The service hatch on a robot's back is held by one screw at the top and one at the bottom. This part is the anchor for the top screw. Quantity: 20 a year.

Datum: the point where the screw's axis, which is horizontal, meets the seat of the hatch's 13 mm boss.

- The upper edge of the opening in the 3 mm ABS rear shell is 10 mm above the datum.
- The shell's inner face is 5 mm further out than the datum at that edge. It slopes in until it is level with the datum 26 mm above it.
- The screw is M4 and will be undone at every service.
- A fan on the hatch fills the space from 25 mm below the datum downward.

Somebody may pull at the hatch with 100 N, and all of it could come on this screw. The shell's outside is painted and must show no fixing.

No fixing may show, so the lug is bonded inside the shell above the opening and reaches down behind it to the screw. I print it in PA12, because its bonding face has to follow the sloping shell.

It is a block 28 mm wide and 33 mm high. The upper 16 mm bears on the shell with a 0.1 mm glue line. Below the opening's edge it is cut back to a flat seat at the datum, 14 mm thick, and ends 7 mm below the screw, well above the fan.

PA12 threads would wear with repeated use, so a 5 mm hole, 11 mm deep, takes a brass M4 insert.

A 100 N pull acts 18 mm below the middle of the bond, which is 1.8 N m. On a 28 × 16 mm face that peels with about 1.5 MPa at the top, low for a structural adhesive. The pull itself presses the lug against the shell.

CAD program (FreeCAD, mm):

```python
"""Upper hatch lug. The origin is on the floor under the robot's middle, with y to the rear and z up; the brief's datum lies at (0, 155, 495)."""

import math
import FreeCAD as App
import Part
from FreeCAD import Vector


def polar(radius, degrees):
    return radius * math.cos(math.radians(degrees)), radius * math.sin(math.radians(degrees))


MID_Y = 26  # plane of the seam between the front and rear shells
WALL = 3
BOND = 0.1
DRAFT = 2
TORSO = [  # z, half width, front, back, fullness in front, fullness behind
    (80, 218, -211, 219, 2, 2), (175, 216, -211, 218, 2, 2), (295, 206, -203, 209, 2.07, 2.05), (400, 187, -187, 193, 2.27, 2.3),
    (475, 169, -169, 172, 2.55, 2.55), (535, 159, -152, 155, 2.95, 2.7), (590, 155, -138, 145, 3.7, 2.9), (640, 158, -128, 141, 4.9, 3.3),
    (700, 167, -120, 141, 7.2, 3.9), (770, 176, -116, 144, 10.5, 4.6), (830, 180, -114, 146, 12.5, 4.8), (855, 181, -114, 146, 11, 4.6),
    (878, 193, -114, 146, 4.4, 3.4), (902, 214, -114, 145, 2.6, 2.5), (970, 222, -112, 145, 2.3, 2.3)]
HATCH_Z = 410
HATCH_H = 190
INSERT = {3: 4, 4: 5}
HATCH_SCREWS = [(196, 325), (155, 495)]  # y of the seat, z
FAR = 600


def values_at(rows, z):
    """A table's values at z, on smooth curves through its rows that never overshoot them."""
    k = min(max(sum(row[0] <= z for row in rows) - 1, 0), len(rows) - 2)

    def slope(i, c):
        rates = [(rows[j + 1][c] - rows[j][c]) / (rows[j + 1][0] - rows[j][0]) for j in (i - 1, i) if 0 <= j < len(rows) - 1]
        return 2 * rates[0] * rates[-1] / (rates[0] + rates[-1]) if rates[0] * rates[-1] > 0 else 0

    h = rows[k + 1][0] - rows[k][0]
    t = (z - rows[k][0]) / h
    return [(1 + 2 * t) * (1 - t) ** 2 * rows[k][c] + t * (1 - t) ** 2 * h * slope(k, c) + t * t * (3 - 2 * t) * rows[k + 1][c] + t * t * (t - 1) * h * slope(k + 1, c)
            for c in range(1, len(rows[0]))]


def steps(first, last, count):
    return [first + (last - first) * k / (count - 1) for k in range(count)]


def under(surface, u, z, depth):
    """The point at the same height that lies depth under a surface."""
    normal = (surface(u + 1e-3, z) - surface(u - 1e-3, z)).cross(surface(u, z + 0.5) - surface(u, z - 0.5))
    normal.normalize()
    level = Vector(normal.x, normal.y, 0)
    return surface(u, z) - level * (depth / level.Length ** 2)


def curve(points):
    spline = Part.BSplineCurve()
    spline.interpolate(Points=points, Parameters=[float(k) for k in range(len(points))])
    return spline.toShape()


def block(x=(-FAR, FAR), y=(-FAR, FAR), z=(-FAR, 3 * FAR)):
    """A box between limits."""
    return Part.makeBox(x[1] - x[0], y[1] - y[0], z[1] - z[0], Vector(x[0], y[0], z[0]))


def rod(d, start, end):
    """A cylinder between two points."""
    way = Vector(*end) - Vector(*start)
    return Part.makeCylinder(d / 2, way.Length, Vector(*start), way)


def torso_point(u, z, side):
    """u runs from 0 to 1 round the front (side -1) or the back (side 1)."""
    half, front, back, full_front, full_back = values_at(TORSO, z)
    deep, n = (MID_Y - front, full_front) if side < 0 else (back - MID_Y, full_back)
    c, s = polar(1, 180 * u)
    r = (abs(c) ** n + abs(s) ** n) ** (-1 / n)
    return Vector(side * (half - math.tan(math.radians(DRAFT)) * deep * r * s) * r * c, MID_Y + side * deep * r * s, z)


def torso(depth=0, low=90, high=880, count=36):
    """The bell of the body, depth under its skin."""
    sections = []
    for z in steps(low, high, count):
        front, back = [[under(lambda u, z: torso_point(u, z, side), u, z, depth) for u in steps(0, 1, 29)] for side in (-1, 1)]
        left, right = Vector(front[0].x, MID_Y, z), Vector(-front[0].x, MID_Y, z)
        sections.append(Part.Wire([curve([left, *front[1:-1], right]), curve([right, *back[1:-1], left])]))
    return Part.makeLoft(sections, True, False, False, 8)


index = 1

y, z = HATCH_SCREWS[index]
out = math.copysign(1, z - HATCH_Z)
edge = HATCH_Z + out * HATCH_H / 2

result = block((-14, 14), (y - 14, FAR), sorted((z - out * 7, edge + out * 16))).common(torso(WALL + BOND))
result = result.cut(block(y=(y, FAR), z=sorted((HATCH_Z, edge))))
result = result.cut(rod(INSERT[4], (0, y, z), (0, y - 11, z)))
Part.show(result)
```
